One fingertip holds a flying spinner by this part while the rest of the toy turns. Datum: the upper face of a 4 mm E-clip on the shaft, heights upward.

- Shaft: 2.0 mm steel. Its head, 2.6 across and 0.6 high, has its underside at 4.5. The part must turn freely between clip and head and stay captive.
- Load: 30 N downward, up to 3 mm off centre, passed to the clip; 10 N sideways at the rim.
- The finger must not rest on the shaft's head.
- A propeller turns below, its blades reaching up to -2.8.
- The surrounding cage has a round opening 43.5 mm across at heights 1.3 to 3. The gap left round this part must not pass a 9 mm rod.
- The thumb's face lies at -35.3; finger and thumb may be at most 48 apart.
- The toy must lift it, so grams count.
- 500,000 a year, moulded without slides.

The cage's opening sets the least diameter: 43.5 less twice 9 is 25.5 mm. I make the hub 30 mm across, which leaves a gap of 6.7 mm and a comfortable finger rest.

Its centre boss stands on the clip. The bore is 2.12 mm for free running and 4.35 mm long, so 0.15 mm of play remains under the head. The head sinks into a 2.8 mm recess and ends 0.1 mm below the surface. On the clip, a centred 30 N over about 6.6 mm² is 4.5 MPa, easy for ABS; off centre, the length of the bore takes the tilt.

The face is dished, 5.2 mm high at the centre and 6.5 at the rim, and guides the finger to the middle. To save mass, two rows of windows leave eight spokes, 1.1 mm wide and about 2.2 deep. The rim's skirt ends at 0.7, well above the blades. Windows, bore and recess all lie along the axis, so a two-part mould is enough.

CAD program (FreeCAD, mm):

```python
"""Guard hub. Dished finger wheel that runs free on the spindle, between its head and the clip."""

import math

import FreeCAD as App
import Part
from FreeCAD import Vector

HEAD_D = 2.6
NECK_D = 2
RUNNING_PLAY = 0.12
HUB_R, HUB_WALL, HUB_SKIRT, HUB_TOP, HUB_CENTRE, HUB_BOSS_D = 15, 1.35, 0.7, 6.5, 5.2, 4.4
HUB_SPOKES = 8
SPOKE_W = 1.1
SPOKE_H = 2.2
HUB_WINDOWS = [(5.3, 8.6), (9.7, HUB_R - HUB_WALL)]
HEAD_SEAT = 4.35


def section(points):
    """A closed outline; a corner with a third number is rounded to that radius."""
    corners = [Vector(p[0], 0, p[1]) for p in points]
    bends = []
    for i, p in enumerate(points):
        corner = corners[i]
        if len(p) == 2:
            bends.append([corner])
            continue
        radius = p[2]
        back = (corners[i - 1] - corner).normalize()
        ahead = (corners[(i + 1) % len(corners)] - corner).normalize()
        half = back.getAngle(ahead) / 2
        setback = radius / math.tan(half)
        middle = corner + (back + ahead).normalize() * (radius / math.sin(half) - radius)
        bends.append([corner + back * setback, middle, corner + ahead * setback])
    edges = []
    for i, bend in enumerate(bends):
        edges.append(Part.LineSegment(bends[i - 1][-1], bend[0]).toShape())
        if len(bend) == 3:
            edges.append(Part.Arc(*bend).toShape())
    return Part.Face(Part.Wire(edges))


def window_row(inner, outer, count, spoke, corner, height):
    """The openings between two radii and straight spokes, one of which lies on x."""
    ring = Part.makeCylinder(outer, height).cut(Part.makeCylinder(inner, height))
    bar = Part.makeBox(outer + 1, spoke, height, Vector(0, -spoke / 2, 0))
    row = ring.cut([bar.rotated(Vector(0, 0, 0), Vector(0, 0, 1), i * 360 / count) for i in range(count)])
    return [window.makeFillet(corner, [e for e in window.Edges if e.BoundBox.ZLength > height / 2])
            for window in row.Solids]


bore, inner, disc = (NECK_D + RUNNING_PLAY) / 2, HUB_R - HUB_WALL, HUB_WINDOWS[0][0]
disc_top = HUB_CENTRE + 0.3
profile = section([(bore + 0.2, 0), (HUB_BOSS_D / 2, 0), (HUB_BOSS_D / 2 + 0.05, HUB_CENTRE - 1.8, 0.5), (disc + 0.6, disc_top - SPOKE_H - 0.2),
                   (inner + 0.02, HUB_TOP - SPOKE_H), (inner + 0.15, HUB_SKIRT), (HUB_R + 0.05, HUB_SKIRT), (HUB_R - 0.05, HUB_TOP, 0.55), (inner + 0.3, HUB_TOP),
                   (disc - 0.3, disc_top), (HEAD_D / 2 + 0.1, HUB_CENTRE), (HEAD_D / 2 + 0.1, HEAD_SEAT), (bore, HEAD_SEAT), (bore, 0.3)])
hub = profile.revolve(Vector(0, 0, 0), Vector(0, 0, 1), 360)
for a, b in HUB_WINDOWS:
    hub = hub.cut(window_row(a, b, HUB_SPOKES, SPOKE_W, 0.35, HUB_TOP + 1))

result = hub
Part.show(result)
```
